Behind a motor's coils, four copper bars on edge, 1 mm thick and 2.5 mm high, must be held apart at up to 565 V and about 125 °C. Seen from the rear, with 0° to the right and counting counter-clockwise, they run at mean radii of 43 mm (177.5° to 452.5°), 39.8 (237.3° to 462°), 36.6 (67.3° to 273°) and 33.4 (−3.3° to 153.3°). Coil wires of 1.35 mm rise at every 30° from 0°, about 46.6 mm out, and cross inward 4.4 mm above the bars' feet; three leads come in over the rim within 12 mm either side of 90°. Wires and leads end in forks on the bars, which stand 7 mm above the bars' feet; the whole stator is then varnished and baked. The part rests on a plastic wall with twelve pegs, 1.6 mm across, each 48.3 mm out along a wire's angle and 8.5 mm counter-clockwise of it. A bearing hub 56 mm across stands inside, and a 110 mm bore surrounds it. Yearly need: 6,000.

The carrier is a flat ring with concentric walls, so a simple two-part mould makes it. PPS-GF40 insulates and holds its shape at 125 °C.

The bars are 3.2 mm apart. Walls 1.9 mm thick leave grooves of 1.3 mm for the 1 mm bars. Between bars the walls stand 4.3 mm high, 1.8 mm above the copper, so a surface path between plain lengths of bar must climb over, about 5.3 mm. They still pass 0.1 mm under the crossing wires. The forks stand above the walls, so the path is shorter there: about 3.5 mm from a fork to the next bar, and only 2.85 mm, straight through the air, between the lead forks of the two inner bars. The baked varnish must cover the copper at every fork. The innermost and outermost walls have no second bar beyond them and are only 2.5 mm high. Small stops at the bars' ends keep them from turning.

Eleven notches, 2.4 mm wide, are open at the rim, so the wires are laid in and not threaded. At 90° a 25 mm wide opening takes the leads and the twelfth wire. That opening removes one peg's place; the other eleven get 2.2 mm holes. The plate is 1.5 mm thick and 103 mm across, 3.5 mm clear of the bore all round.

The model, in CadQuery:

```python
"""Bus carrier."""

import math
import cadquery as cq

TEETH = 12
YOKE_X = 47.3
CHEEK_T = 2
PEG_D = 1.6
PEG_AT = (YOKE_X + CHEEK_T / 2, 8.5)
TOOTH_ANGLES = [90 + k * 360 / TEETH for k in range(TEETH)]
BUS_PITCH, BUS_T, BUS_H, BUS_PLAY = 3.2, 1, 2.5, 0.3
BUS_R = {bus: 43 - k * BUS_PITCH for k, bus in enumerate(("star", "U", "V", "W"))}
BUS_FROM = {"star": 180, "U": 240, "V": 60, "W": 0}  # the forks follow counter-clockwise from here
LEAD_ACROSS = {"U": -6, "V": 12, "W": 5}
FORK_PRONG = 1.2
COIL_SLOT = 1.4
LEAD_SLOT = 2.2
COIL_BUS = ["star", "V", "W", "star", "star", "U", "V", "star", "star", "W", "U", "star"]
CARRIER_R = 51.5
CARRIER_T = 1.5
CARRIER_WALL_H = 4.3
NOTCH_R, WIRE_NOTCH_W, LEAD_NOTCH_W = 45.4, 2.4, 25  # open at the rim: the wires are laid in, not threaded


def turned(outline):
    """Revolves a closed outline about Z."""
    points = [(d / 2, z) for d, z in outline]
    return cq.Workplane("XZ").polyline(points).close().revolve(360, (0, 0, 0), (0, 1, 0))


def forks(bus):
    """Angle and slot of each fork: one for each coil's end, and one for the phase's lead."""
    found = [(a, COIL_SLOT) for name, a in zip(COIL_BUS, TOOTH_ANGLES) if name == bus]
    if bus in LEAD_ACROSS:
        found.append((math.degrees(math.acos(LEAD_ACROSS[bus] / BUS_R[bus])), LEAD_SLOT))
    return sorted((BUS_FROM[bus] + (a - BUS_FROM[bus]) % 360, slot) for a, slot in found)


def fork_span(bus, angle, slot):
    half = math.degrees((slot / 2 + FORK_PRONG) / BUS_R[bus])
    return angle - half, angle + half


def bus_span(bus):
    return fork_span(bus, *forks(bus)[0])[0], fork_span(bus, *forks(bus)[-1])[1]


def curved(radius, width, z0, z1, start, end):
    """A curved wall about Z between two angles."""
    return (
        cq.Workplane("XZ")
        .moveTo(radius, (z0 + z1) / 2)
        .rect(width, z1 - z0)
        .revolve(end - start, (0, 0, 0), (0, 1, 0))
        .rotate((0, 0, 0), (0, 0, 1), start)
    )


width, top = BUS_PITCH - BUS_T - BUS_PLAY, CARRIER_T + CARRIER_WALL_H
walls = [
    (BUS_R["W"] - BUS_PITCH / 2, CARRIER_T + BUS_H),
    *[(BUS_R[bus] + BUS_PITCH / 2, top) for bus in "WVU"],
    (BUS_R["star"] + BUS_PITCH / 2, CARRIER_T + BUS_H),
]
comb = [(2 * r + way * (width - slim), z) for r, high in walls for way, slim, z in ((-1, 0, CARRIER_T), (-1, 0.2, high), (1, 0.2, high), (1, 0, CARRIER_T))]
carrier = turned([(comb[0][0] - 0.1, 0), *comb[1:], (2 * CARRIER_R, CARRIER_T), (2 * CARRIER_R, 0)])
for bus, r in BUS_R.items():  # a stop at each end of each bar
    start, end = bus_span(bus)
    for a in (start - 3, end + 0.5):
        carrier = carrier.union(curved(r, BUS_PITCH, CARRIER_T, CARRIER_T + BUS_H - 0.5, a, a + 2.5))

sweep = TOOTH_ANGLES[-1] - TOOTH_ANGLES[1]
peg_holes = (
    cq.Workplane("XY")
    .polarArray(math.hypot(*PEG_AT), TOOTH_ANGLES[1] + math.degrees(math.atan2(PEG_AT[1], PEG_AT[0])), sweep, TEETH - 1)
    .circle(PEG_D / 2 + 0.3)
    .extrude(top)
)
wire_notches = (
    cq.Workplane("XY")
    .polarArray(NOTCH_R + CARRIER_R / 2, TOOTH_ANGLES[1], sweep, TEETH - 1)
    .slot2D(CARRIER_R, WIRE_NOTCH_W)
    .extrude(top)
)
lead_notch = (
    cq.Workplane("XY")
    .center(0, CARRIER_R)
    .rect(LEAD_NOTCH_W, CARRIER_R / 2)
    .extrude(top)
    .cut(cq.Workplane("XY").circle(NOTCH_R + 0.6).extrude(top))
)

result = carrier.cut(peg_holes).cut(wire_notches).cut(lead_notch)
```
